Needed: the first reduction gear after a small motor, linking two meshes of module 0.15 and 20 degrees. It turns at about 7,000 rpm on a fixed steel pin of 0.765 mm, between two plates 2.3 mm apart. Heights count from the front one of these. The motor's pinion has 12 teeth, shifted +0.4, lies 2.775 mm from the pin and spans 1.3 to 2.2 mm. The next gear's wheel has 34 teeth, shifted −0.4, lies 3.375 mm away and spans 0.3 to 1.0 mm. Torque is 1.5 mN m in short spells, and 5 mN m for a moment if the output is blocked. The gearbox is greased but open to room dust. Yearly need is 100,000.

The centres fix the tooth counts: 2 × 2.775 / 0.15 − 12 = 25 on the wheel and 2 × 3.375 / 0.15 − 34 = 11 on the pinion. Shifts of −0.4 and +0.4 balance the mating gears, and the pinion's shift keeps its roots thick. Over the 0.8 mm bore, 0.3 mm of wall is left.

Such a wall won't stand a press fit between two separate gears, and a hob can't run out where the pinion meets the wheel. So both are one metal-injection moulding in 42CrMo4, with the bore cored, reamed and then hardened.

The pinion is 1.3 mm long for a 0.7 mm mating wheel, and the wheel itself is 0.7 mm against a 0.9 mm pinion, so both meshes keep their full width through 0.2 mm of end play. A hub 1.4 mm across and 0.1 mm high takes the thrust at the rear, so the teeth don't rub on the plate. The wheel is thinned by 0.03 mm for backlash.

The model, in CadQuery:

```python
"""First gear, from the pinion's front end up; that end lies 0.1 mm behind the brief's zero.

LEVELS count from the gearbox's front, 5.9 mm ahead of that zero: pinion's end, shoulder, wheel's far face, hub's end.
"""

from math import acos, atan2, cos, degrees, pi, radians, sin, tan
import cadquery as cq

TAIL_HOLE = 1.1  # in the middle plate and the third gear
MODULE = 0.15
ROOT_CLEARANCE = 0.25 * MODULE
PRESSURE_ANGLE = 20
SHIFT = 0.4  # on all pinions
STRONG_SHIFT = 0.13  # the two last wheels have a tooth less than their centres allow, and thick roots in its place
WHEEL_SHIFT = {"first": -SHIFT, "second": -SHIFT, "third": -SHIFT, "fourth": STRONG_SHIFT, "output": STRONG_SHIFT}
BACKLASH = 0.03  # taken off the wheels; teeth and bore come from one mould, within 0.02
PINION_TEETH = {"motor": 12, "first": 11, "second": 12, "third": 13, "fourth": 12}
WHEEL_TEETH = {"first": 25, "second": 34, "third": 36, "fourth": 34, "output": 35}
LONG_PIN_BORE = 0.9
SHORT_PIN_BORE = 0.8
GEAR_HUB_WALL = 0.3
LEVELS = {"first": (6.0, 7.3, 8.0, 8.1),
          "second": (4.1, 6.2, 6.9, 8.1),
          "third": (2.95, 4.25, 4.95, 5.05),
          "fourth": (0.85, 3.1, 3.95, 4.05)}
BORES = {"first": SHORT_PIN_BORE, "second": LONG_PIN_BORE, "third": TAIL_HOLE, "fourth": LONG_PIN_BORE}


def polar(r, angle):
    return r * cos(radians(angle)), r * sin(radians(angle))


def tip_d(teeth, shift):
    return MODULE * (teeth + 2 + 2 * shift)


def root_d(teeth, shift):
    return MODULE * (teeth - 2.5 + 2 * shift)


def flank(teeth, shift, thinning, radius):
    """Half of an involute tooth's angle at that radius, in degrees."""
    alpha = radians(PRESSURE_ANGLE)
    base = MODULE * teeth / 2 * cos(alpha)
    roll = acos(min(base / radius, 1))
    thick = MODULE * (pi / 2 + 2 * shift * tan(alpha)) - thinning
    return degrees(thick / (MODULE * teeth) + tan(alpha) - alpha - tan(roll) + roll)


def gear_outline(teeth, shift, thinning=0):
    """Involute teeth, the first on +x; each root is one arc, tangent to both flanks."""
    root, tip = root_d(teeth, shift) / 2, tip_d(teeth, shift) / 2
    pitch = 360 / teeth
    start = max(root + ROOT_CLEARANCE, MODULE * teeth / 2 * cos(radians(PRESSURE_ANGLE)))
    side = [(r, flank(teeth, shift, thinning, r)) for r in (start, (start + tip) / 2, tip)]
    arc = cq.Edge.makeThreePointArc(*[cq.Vector(*polar(r, half - pitch / 2)) for r, half in side])
    center, radius = arc.arcCenter(), arc.radius()
    reach = center - cq.Vector(root, 0)
    root_r = (reach.Length**2 - radius**2) / (2 * (radius + reach.x))
    foot = center + (cq.Vector(root_r, 0) - reach).normalized() * radius
    side[0] = foot.Length, pitch / 2 + degrees(atan2(foot.y, foot.x))
    outline = cq.Workplane("XY").moveTo(*polar(foot.Length, -side[0][1]))
    for k in range(teeth):
        rising = [polar(r, k * pitch - half) for r, half in side]
        falling = [polar(r, k * pitch + half) for r, half in reversed(side)]
        outline = (
            outline
            .threePointArc(rising[1], rising[2])
            .threePointArc(polar(tip, k * pitch), falling[0])
            .threePointArc(falling[1], falling[2])
            .threePointArc(polar(root, (k + 0.5) * pitch), polar(foot.Length, (k + 1) * pitch - side[0][1]))
        )
    return outline.close()


gear = "first"
bored = True

start, shoulder, face, end = LEVELS[gear]
pinion = gear_outline(PINION_TEETH[gear], SHIFT).extrude(shoulder - start)
wheel = (
    gear_outline(WHEEL_TEETH[gear], WHEEL_SHIFT[gear], BACKLASH)
    .extrude(face - shoulder)
    .translate((0, 0, shoulder - start))
)
hub = (
    cq.Workplane("XY", origin=(0, 0, face - start))
    .circle(BORES[gear] / 2 + GEAR_HUB_WALL)
    .extrude(end - face)
)
part = pinion.union(wheel).union(hub)
if bored:
    part = part.cut(cq.Workplane("XY").circle(BORES[gear] / 2).extrude(end - start))

result = part
```
